Cables from the cabinet plug into the back of a robot's base. Design the panel that carries the sockets and closes the room behind. Heights are above the floor face, sideways from the middle.
- Room: 122 mm to each side, heights 60 to 256. The recess for the panel is 300 mm wide.
- Six M6 threads at ±134, heights 52, 160 and 268. Foam on 3.5 mm spacers seals the joint.
- Power socket, body 34 × 66, at −92, height 200; four M4 at ±16 and ±41.5.
- Signal socket, body 23 mm, at +92, height 200; four M4 at ±14.
- Brake board behind, centred at height 98: four M3 posts at ±60 and ±25; six buttons at height 84, 18 mm apart, with caps for 8 mm holes.
- M6 earth stud at +52, height 215.
- A 20 mm axle, pushed into the base from behind, ends at the middle, height 225; it must stay in.

IP54. 1,500 a year.

Everything mounts on one flat sheet, so the panel is laser cut from S235 and painted. The small holes are drilled and tapped in a jig.

The sockets, posts and stud screw straight into it. 4 mm of steel gives an M4 more than five turns, so none of them needs a loose nut to hold it in the panel.

The outline is 292 × 240 mm with 8 mm corners. It leaves 4 mm on each side in the recess and overlaps the room by 20 to 24 mm, which gives the foam a broad seat. The six fixing holes are 7 mm.

The openings are 36 × 68 mm for the power socket and 24 mm for the signal socket, 1 mm or less round each body, so the sockets' own flanges cover them. The middle is left whole at height 225, and there the plate keeps the axle from working out.

The model, in CadQuery:

```python
"""Connector plate."""

import cadquery as cq

PANEL_X = -505
PANEL_T = 4
SOCKET_Y, SOCKET_Z = 92, 200
BRAKE_BOARD = (130, 60)
BOARD_EDGE = 5
BRAKE_Z = 98
BUTTON_PITCH = 18
BUTTON_Y = 14


def around(y, z, du, dv):
    """The four corners of a hole pattern centred on (y, z)."""
    return [(y + u * du, z + v * dv) for u in (-1, 1) for v in (-1, 1)]


PANEL_TAPS = [(y, z) for y in (-134, 134) for z in (52, 160, 268)]
HAN_HOLES = around(-SOCKET_Y, SOCKET_Z, 16, 41.5)
ROUND_HOLES = around(SOCKET_Y, SOCKET_Z, 14, 14)
SOCKET_TAPS = HAN_HOLES + ROUND_HOLES
POST_TAPS = around(0, BRAKE_Z, BRAKE_BOARD[0] / 2 - BOARD_EDGE, BRAKE_BOARD[1] / 2 - BOARD_EDGE)
BUTTON_HOLES = [((k - 2.5) * BUTTON_PITCH, BRAKE_Z - BUTTON_Y) for k in range(6)]
EARTH_TAP = (52, 215)

out = PANEL_X - PANEL_T

power_opening = (
    cq.Workplane("YZ", origin=(out, -SOCKET_Y, SOCKET_Z))
    .rect(36, 68)
    .extrude(PANEL_T)
    .edges("|X")
    .fillet(3)
)

blank = (
    cq.Workplane("YZ", origin=(out, 0, 0))
    .moveTo(0, 160)
    .rect(292, 240)
    .extrude(PANEL_T)
    .edges("|X")
    .fillet(8)
    .cut(power_opening)
    .pushPoints([(SOCKET_Y, SOCKET_Z)])
    .circle(24 / 2)
    .cutBlind(PANEL_T)
    .pushPoints(BUTTON_HOLES)
    .circle(8 / 2)
    .cutBlind(PANEL_T)
    .pushPoints(PANEL_TAPS)
    .circle(7 / 2)
    .cutBlind(PANEL_T)
)

result = (
    blank
    .pushPoints(SOCKET_TAPS)
    .circle(4 / 2)
    .cutBlind(PANEL_T)
    .pushPoints(POST_TAPS)
    .circle(3 / 2)
    .cutBlind(PANEL_T)
    .pushPoints([EARTH_TAP])
    .circle(6 / 2)
    .cutBlind(PANEL_T)
)
```
